At the cable end of a 230 V charging adapter, five contacts go into the connector's nose, four of them already crimped on their wires. A retainer must then be fitted behind their collars, to hold them when the cable is plugged in.

Datum: the earth contact's axis at the back of its collar; z towards the cable's connector, y up, mm.

- Power contacts at (±16, 0) and earth at (0, 0): collars 8.2, chamfered to 7.8 at the back face, wire barrels 5.6.
- Pilot contacts at (±8, 11.2): collars 5.2, barrels 2.4.
- All collars end at z 0 and all barrels at z -10.
- Recess in the nose: radius 23.8, with a flat at y 16.8.
- Housing rib behind it: front face at z -2.8 at y 0, leaning towards the plate by 0.9° above and 0.65° below; opening of radius 21.5 with a flat at y 14.5.
- Push towards -z: 30 N on one power contact, 100 N on all together.
- Terminals reach 100 °C.
- Yearly need: 20,000.

Because the contacts arrive with wires attached, closed holes would have to be threaded on before crimping. This retainer is a comb instead: its slots open upward, so it slides over the finished barrels. 

The plate is 2.5 mm thick, which leaves 0.3 mm to the housing rib at y 0. The rib leans towards it, so about 0.04 mm is left at the plate's top and 0.03 mm at its bottom. Its edge, at radius 23.6 mm, overlaps the rib by 2.1 mm and passes the push on to it. A power collar keeps about 12.8 mm² of plate beside its slot: 30 / 12.8 = 2.3 MPa.

Behind the plate, a trough surrounds each power and earth barrel on three sides, putting walls of about 1.6 mm between live metal and earth. The troughs are 9.4 mm wide; their outer corners pass the rib's opening with 0.27 mm to spare.

PA6-GF30 V0 insulates, stays stiff at 100 °C and resists flame. The slots widen and the troughs taper towards the back, so the injection mould opens straight, without slides.

The model, in FreeCAD:

```python
"""Pin retainer. A plate, with a trough round each power and earth barrel."""

import math
import FreeCAD as App
import Part
from FreeCAD import Vector

BODY_R = 29.5
BODY_FLAT = 22.5
BODY_CORNER = 10
WALL = 2.5
DRAFT = 1
CORE_DRAFT = 0.5
PLAY = 0.1
FOOT = 3.7
SKIRT = 2
SLEEVE_D = 9.4
BARREL_PLAY = 0.2
T2 = {"L1": (-16, 0), "N": (16, 0), "PE": (0, 0), "CP": (8, 11.2), "PP": (-8, 11.2), "L2": (-8, -13.9), "L3": (8, -13.9)}
CAR_SEAT_Z = 14
# barrel diameters
POWER_PIN = 5.6
EARTH_PIN = 5.6
PILOT_PIN = 2.4
BARREL_L = 10
PINS = {"L1": POWER_PIN, "N": POWER_PIN, "PE": EARTH_PIN, "CP": PILOT_PIN, "PP": PILOT_PIN}


def dee(inset, z):
    """The body's section, a circle with a flat top, drawn in by inset."""
    r = BODY_R - inset
    flat = BODY_FLAT - inset
    corner = BODY_CORNER - inset
    cy = flat - corner
    cx = math.sqrt((r - corner) ** 2 - cy ** 2)
    start = math.atan2(cy, cx)
    middle = (start + math.pi / 2) / 2
    x, y = r * math.cos(start), r * math.sin(start)
    mx, my = cx + corner * math.cos(middle), cy + corner * math.sin(middle)
    return Part.Wire([
        Part.Arc(Vector(x, y, z), Vector(mx, my, z), Vector(cx, flat, z)).toShape(),
        Part.LineSegment(Vector(cx, flat, z), Vector(-cx, flat, z)).toShape(),
        Part.Arc(Vector(-cx, flat, z), Vector(-mx, my, z), Vector(-x, y, z)).toShape(),
        Part.Arc(Vector(-x, y, z), Vector(0, -r, z), Vector(x, y, z)).toShape(),
    ])


def channel(place, r, height, z):
    """A section with a round bottom about place, and a flat top at height above it."""
    x, y = place
    left, right, top = x - r, x + r, y + height
    return Part.Wire([
        Part.Arc(Vector(left, y, z), Vector(x, y - r, z), Vector(right, y, z)).toShape(),
        Part.LineSegment(Vector(right, y, z), Vector(right, top, z)).toShape(),
        Part.LineSegment(Vector(right, top, z), Vector(left, top, z)).toShape(),
        Part.LineSegment(Vector(left, top, z), Vector(left, y, z)).toShape(),
    ])


def drafted(section, start, end, draft=CORE_DRAFT):
    """A section drawn out along z from start to end, narrowing by draft on the way."""
    inset = abs(end - start) * math.tan(math.radians(draft))
    return Part.makeLoft([section(0, start), section(inset, end)], True, True)


def retainer(blank, places, contacts):
    """A comb behind the collars: its slots open upward, so that it slides over contacts that are already crimped."""
    slots = []
    for net, barrel in contacts.items():
        r = barrel / 2 + BARREL_PLAY
        slots.append(drafted(lambda inset, z: channel(places[net], r - inset, BODY_R, z), 0, -CAR_SEAT_Z, -CORE_DRAFT))
    return blank.cut(slots).removeSplitter()


troughs = [
    drafted(lambda inset, z: channel(T2[net], SLEEVE_D / 2 - inset, SLEEVE_D / 2 - inset, z), -WALL, -BARREL_L)
    for net in ("L1", "N", "PE")
]
plate = drafted(lambda inset, z: dee(FOOT + SKIRT + 2 * PLAY + inset, z), 0, -WALL, DRAFT)
blank = plate.multiFuse(troughs).removeSplitter()

result = retainer(blank, T2, PINS)
Part.show(result)
```
